- Carries the current of one pole from its swinging blades out to the busbars, in a 2,000 A, 400 V changeover switch.
- Datum: the blades' swing axis. Lengths in mm run outward from it, widths from the centre line.
- Four blades, 8 thick and 24 wide, are sprung toward the centre line. Their contact faces stand at 10 and 34 on each side, and their tips reach 57. They swing in across the terminal's thickness.
- Two housing halves seat the terminal between faces 15 apart. Their end wall, from 88 to 93, has an opening 91 x 15 and must hold the terminal lengthways.
- Two bars, 100 x 8 and 15 apart, lap it from 110 to 190. Four M12 bolts pass at 130 and 170, 25 to each side.
- 2,000 A continuous, 105 kA peak; room up to 40 °C.
- 4,800 a year.

The terminal has to take 2,000 A from four sprung blades, pass it to two bars and stay put in its housing. I saw it from 15 mm flat copper ETP and mill it. The full section, 100 x 15, runs at 2,000 / 1,500 = 1.3 A/mm².

Three tongues start 42 mm from the axis, so the blades overlap them by 15. The middle tongue is 20 wide because it feeds two blades; the outer ones feed one each and are 12. The slots between them are 12 wide and end at 61, which leaves 4 mm beside the blades and 4 beyond their tips. Bevels of 30 degrees along the tongues lift the arriving blades onto the contact faces.

A 5.4 mm notch in each edge straddles the housing's wall. The neck between the notches is 87 wide and passes the 91 opening. The full 100 width on either side can't, so a pull on the bars ends in the wall.

The model, in CadQuery:

```python
"""Terminal. From the rotor's axis along +y: three bevelled tongues for the blades, a neck in the housing's wall, and a bar end 100."""

from math import radians, tan
import cadquery as cq

BOTH = (-1, 1)
CLEAR = {3: 3.4, 4: 4.5, 5: 5.5, 6: 6.6, 8: 9, 10: 11, 12: 13.5}
POLE_HEIGHT = 186
POLE_WALL = 5
INNER_FACE, OUTER_FACE, OUTER_TONGUE, TONGUE_TIP, TONGUE_SLOT, TONGUE_ROOT = 10, 34, 12, 42, 61, 70  # the contact faces from the middle of the pole
TERMINAL, TERMINAL_END = 15, 190
TONGUE_BEVEL, BEVEL_ANGLE = 0.8, 30  # leads the blades on
BAR_WIDTH = 100
BAR_HOLES = [(x * 25, along) for along in (20, 60) for x in BOTH]  # DIN 43673 bar end 100

POLE_INSIDE = POLE_HEIGHT / 2 - POLE_WALL

slot = OUTER_FACE - OUTER_TONGUE
half = [(INNER_FACE, TONGUE_TIP), (INNER_FACE, TONGUE_SLOT), (slot, TONGUE_SLOT), (slot, TONGUE_TIP), (OUTER_FACE, TONGUE_TIP), (OUTER_FACE, TONGUE_ROOT),
        (BAR_WIDTH / 2, TONGUE_ROOT), (BAR_WIDTH / 2, TERMINAL_END)]
outline = (
    cq.Sketch()
    .polygon([*half, *[(-x, y) for x, y in half[::-1]], half[0]])
    .vertices(cq.selectors.BoxSelector((-slot - 1, TONGUE_SLOT - 1, -1), (slot + 1, TONGUE_SLOT + 1, 1)))
    .fillet(3)
    .reset()
    .vertices(cq.selectors.BoxSelector((-OUTER_FACE - 1, TONGUE_ROOT - 1, -1), (OUTER_FACE + 1, TONGUE_ROOT + 1, 1)))
    .fillet(6)
    .reset()
)

# the bevel is long down the sides and short across the flat faces
terminal = (
    cq.Workplane("XY", origin=(0, 0, -TERMINAL / 2))
    .placeSketch(outline)
    .extrude(TERMINAL)
    .faces("|Z")
    .edges(cq.selectors.BoxSelector((-BAR_WIDTH, 0, -TERMINAL), (BAR_WIDTH, TONGUE_ROOT + 1, TERMINAL)))
    .chamfer(TONGUE_BEVEL / tan(radians(BEVEL_ANGLE)), TONGUE_BEVEL)
)

notches = (
    cq.Workplane("XY")
    .pushPoints([(s * BAR_WIDTH / 2, POLE_INSIDE + POLE_WALL / 2) for s in BOTH])
    .box(13, POLE_WALL + 0.4, TERMINAL)
    .edges("|Z")
    .fillet(2.6)
)
bar_holes = (
    cq.Workplane("XY")
    .pushPoints([(x, TERMINAL_END - along) for x, along in BAR_HOLES])
    .circle(CLEAR[12] / 2)
    .extrude(TERMINAL, both=True)
)

result = terminal.cut(notches).cut(bar_holes)
```
